The roof of a gripper's housing joins a vertical wrist bearing to two side plates, which carry a tilting load. Take the wrist axis as origin, x to the rear. The bearing's cartridge has an 86 mm body that stands 20 mm up through the roof, above a flange with four M8 threads on a 105 mm circle, at 45 degrees. The side plates are 10 mm thick, with inner faces at y = -70 and 70, and run from x = -91 to 116. Their M8 screws lie at x = -66, 12 and 90, and 8 x 24 mm dowels at -45 and 69. On top stand an M10 stop screw at (-75, 0), a brake on two M8 screws at (88, ±24) and a sensor on two M4 at (-62, ±28). About 150 kg hangs here, with a moment of 350 N m. Low mass counts; 20 a year.

Weight at the end of an arm is dear, so the plate is 6061-T6 aluminium, 207 x 140 mm. I make it 20 mm thick: that equals the height of the cartridge's body, and leaves 6 mm of metal above and below an M8 thread in the edge.

The plate rests on the cartridge's flange from above, so the hanging weight presses them together. The moment falls to the four screws, in 9 mm holes: 350 N m over two pairs 74 mm apart pulls each with at most 2.4 kN.

The outline is laser-cut. The two long edges are then milled, because they set the side plates parallel, and the 86 mm hole is bored. Each edge has three M8 threads 17 mm deep and two dowel holes 16 mm deep. The dowel holes are reamed last, through the side plates, so that the bores in those stay in line when the housing is taken apart and rebuilt. The threads for stop, brake and sensor go in from the top.

The part in build123d (millimetres):

```python
"""Housing top."""

from functools import cache
from math import cos, radians, sin, tan
from build123d import *

PITCH = {3: 0.5, 4: 0.7, 5: 0.8, 6: 1, 8: 1.25, 10: 1.5, 12: 1.75, 16: 2, 20: 2.5}
CLEAR = {3: 3.4, 4: 4.5, 5: 5.5, 6: 6.6, 8: 9, 10: 11, 12: 13.5, 16: 17.5, 20: 22}  # ISO 273, medium
DOWEL_FIT = 0.03
CART_OD = 86
CART_CIRCLE = 105
WRIST_STOP_R = 75
CASE_FRONT = -91
CASE_REAR = 116
CASE_IN = 70
CASE_T = 10
CASE_TOP_T = 20
CASE_SCREWS_X = (-66, 12, 90)
WRIST_BRAKE_SCREWS = (88, 24)
ENCODER_SCREWS = (-62, 28)
CASE_DOWELS_X, CASE_DOWEL_D, CASE_DOWEL_L = (-45, 69), 8, 24
UP = (0, 0, 1)
SIDES = (-1, 1)  # near, far


def aim(x, y, z, way=UP):
    """The place of a hole's mouth or a screw's head, looking that way."""
    return Location(Plane((x, y, z), z_dir=way))


def polar(r, angle):
    return r * cos(radians(angle)), r * sin(radians(angle))


WRIST_BRAKE_HOLES, ENCODER_HOLES = [[(x, k * y) for k in SIDES] for x, y in (WRIST_BRAKE_SCREWS, ENCODER_SCREWS)]
HANG = (Align.CENTER, Align.CENTER, Align.MAX)


def cut_outs(d, points):
    """Round holes in the sketch at hand."""
    with Locations(*points):
        Circle(d / 2, mode=Mode.SUBTRACT)


def drilled(d, depth, places):
    """Holes through a wall of that depth."""
    with Locations(*places):
        Cylinder(d / 2, depth, align=HANG, mode=Mode.SUBTRACT)


def tapped(m, depth, places, pitch=None):
    """Blind threads, with the tap drill's hole three pitches deeper."""
    pitch = pitch or PITCH[m]
    blind(m, depth, round(m - pitch, 1), depth + 3 * pitch, places)


def blind(d, depth, core, bottom, places):
    """Tapped or reamed holes over a deeper drilled one, with its point."""
    drilled(d, depth, places)
    drilled(core, bottom, places)
    with Locations(*places), Locations((0, 0, -bottom)):
        Cone(0, core / 2, core / 2 * tan(radians(31)), align=HANG, mode=Mode.SUBTRACT)


def housing_top_blank(edge_stock=0):
    with BuildSketch() as blank:
        with Locations(((CASE_FRONT + CASE_REAR) / 2, 0)):
            Rectangle(CASE_REAR - CASE_FRONT, 2 * (CASE_IN + edge_stock))
        cut_outs(CART_OD, [(0, 0)])
        cut_outs(CLEAR[8], [polar(CART_CIRCLE / 2, 45 + 90 * k) for k in range(4)])
        cut_outs(10, [(-WRIST_STOP_R, 0)])
        cut_outs(8, WRIST_BRAKE_HOLES)
        cut_outs(4, ENCODER_HOLES)
    return blank.sketch


@cache
def make_housing_top():
    """Its milled edges and four dowels keep the side plates' bores in line."""
    with BuildPart() as top:
        extrude(housing_top_blank(), amount=CASE_TOP_T, dir=UP)
        tapped(8, 17, [aim(x, k * CASE_IN, CASE_TOP_T / 2, (0, k, 0)) for x in CASE_SCREWS_X for k in SIDES])
        blind(CASE_DOWEL_D - DOWEL_FIT, CASE_DOWEL_L - CASE_T + 2, CASE_DOWEL_D - 0.25, CASE_DOWEL_L - CASE_T + 2.5, [aim(x, k * CASE_IN, CASE_TOP_T / 2, (0, k, 0)) for x in CASE_DOWELS_X for k in SIDES])
    return top.part


result = make_housing_top()
```
